We need the upright that holds two hose conduits clear of a welding robot's base. It leans 31° from the vertical.

Split clamps with a 40 mm round bore, each 30 mm wide, grip it. Measure along its axis from the centre of the lowest clamp. The floor bracket's clamps are centred at 0 and 34 mm; those of the head plate, which carries the conduits, at 762 and 812 mm. A fitter must be able to set the head 50 mm higher.

Jerks of the filled conduits put up to 300 N sideways on the head, as far out as 885 mm, or 935 mm once it is raised. The head should give no more than about 10 mm under that, or the conduits start to swing. Expect weld spatter and grinding dust. Any open ends get bought caps. We build 1,000 robots a year, with one of these on each.

The clamps fix the outside at 40 mm, so the wall and the length are what remain to choose.

Bending is worst at the upper edge of the bracket's clamps, 49 mm from the datum. There 300 N acts on 836 mm, and on 886 mm with the head raised, or 266 N m. A 40 × 3 tube has a section modulus of 3,003 mm³, so it sees 89 MPa at most, far below the 355 MPa yield of S355. It gives about 4.6 mm at the load, or 5.5 mm with the head raised; what the bracket adds is to be tested. Aluminium of the same size would give three times as much, beyond the 10 mm allowed. A solid steel bar would weigh about 10 kg, against 2.8 kg for the tube.

The length is 1,020 mm, from −128 to +892. With the head raised by 50 mm, its upper clamp ends at 877, still fully on the tube.

It is stock tube sawn square at both ends, with no holes, since the clamps hold by friction. Powder coating protects it.

CAD program (OpenSCAD, mm):

```openscad
// Pole. z runs up the tube from its lower end; the centre of the lowest clamp lies at z = 128.

$fn = 96;

POLE_D = 40;
POLE_WALL = 3;
POLE_LENGTH = 1020;

eps = 0.01;

module tube(d, wall, length) {
    difference() {
        cylinder(d = d, h = length);
        translate([0, 0, -eps])
            cylinder(d = d - 2 * wall, h = length + 2 * eps);
    }
}

tube(POLE_D, POLE_WALL, POLE_LENGTH);
```
